A stirrer hangs through the lid of a paint can and is driven from above at up to 100 rpm and 0.3 Nm. This part joins drive and paddle. Heights in mm from the lid's underside:

- Lid bearing: bore 8.3 at 1, narrowing evenly to 7.66 at 37.6.
- Seal below it: lip with a 7.7 mm free bore at -1.1, to run on 8 mm. The part is pushed in from below and must not harm it.
- The lid's boss ends at -1.6. A 1.6 mm washer under it, 8.4 mm bore, limits lift to 0.5.
- Drive fork: rests on the bearing's top, with a square hole that narrows from 6.6 mm across at 47 to 6.46 at 56.3. It has a seat there for a retainer 0.7 thick, and must come off for cleaning.
- The paddle's hub ends at -76.4 and is cast round the lower end, which may reach -120.
- The top stays below 65.
- Permanently in solvent paint; 200,000 a year.

Torque hardly matters: 0.3 Nm on the 6.4 mm square is about 5.5 MPa. Straightness does. If one blade took the whole load as 10 N sideways, 100 mm below the lid, 8 mm of steel would bend by only 0.09 mm.

I use 304 stainless wire, 163 mm long. It is headed rather than turned, which is cheaper at this volume, and a knurl is rolled on the lower end for the paddle's grip.

Up to 8 mm above the datum it is 8 mm thick. A 1 mm cone leads to 7.5 mm above. The upper part thus passes the seal's lip without touching, fits the narrowing bearing, and the cone opens the lip gently. The top 17 mm is a 6.4 mm square with its corners left round at 7.5 mm.

Only two grooves are turned, both for standard E-clips: 7 mm across below the washer, and 5 mm in the square to hold the fork.

The part in FreeCAD (millimetres):

```python
"""Shaft."""

import FreeCAD as App
import Part
from FreeCAD import Vector

GLAND_Z = -1.6
SHAFT_D = 8
SHAFT_TOP = 63
SHAFT_CHAMFER = 0.5
SQUARE = 6.4
SHAFT_END, SQUARE_Z = -100, 46
WASHER_T, END_FLOAT = 1.6, 0.5
CLIP, FORK_CLIP, CLIP_PLAY = (7, 14, 0.9), (5, 11, 0.7), 0.05  # DIN 6799 clips 7 and 5: groove, outside, thickness
BAR_Z = 50.8
BAR_T = 6.4
FORK_SEAT, FORK_SEAT_Z, LEAD_L = 7.5, 9, 1  # the shaft's upper part clears the seal's lip, and a cone leads it on
CLIP_Z, FORK_CLIP_Z = GLAND_Z - END_FLOAT - WASHER_T - CLIP[2], BAR_Z + BAR_T - FORK_CLIP[2] - 0.2


def shaft_blank():
    profile = Part.makePolygon([
        Vector(0, 0, SHAFT_END),
        Vector(SHAFT_D / 2 - SHAFT_CHAMFER, 0, SHAFT_END),
        Vector(SHAFT_D / 2, 0, SHAFT_END + SHAFT_CHAMFER),
        Vector(SHAFT_D / 2, 0, FORK_SEAT_Z - LEAD_L),  # lead for the seal
        Vector(FORK_SEAT / 2, 0, FORK_SEAT_Z),
        Vector(FORK_SEAT / 2, 0, SHAFT_TOP - SHAFT_CHAMFER),
        Vector(FORK_SEAT / 2 - SHAFT_CHAMFER, 0, SHAFT_TOP),
        Vector(0, 0, SHAFT_TOP),
        Vector(0, 0, SHAFT_END),
    ])
    blank = Part.Face(profile).revolve(Vector(0, 0, 0), Vector(0, 0, 1), 360)
    height = SHAFT_TOP - SQUARE_Z
    square = Part.makeBox(SQUARE, SQUARE, height, Vector(-SQUARE / 2, -SQUARE / 2, SQUARE_Z))
    around_square = Part.makeCylinder(SHAFT_D, height, Vector(0, 0, SQUARE_Z)).cut(square)
    return blank.cut(around_square)


def tube(outer, bore, length):
    return Part.makeCylinder(outer / 2, length).cut(Part.makeCylinder(bore / 2, length))


result = shaft_blank()
for z, (groove, _, thickness) in ((CLIP_Z, CLIP), (FORK_CLIP_Z, FORK_CLIP)):
    ring = tube(2 * SHAFT_D, groove, thickness + CLIP_PLAY)
    result = result.cut(ring.translated(Vector(0, 0, z - CLIP_PLAY / 2)))

Part.show(result)
```
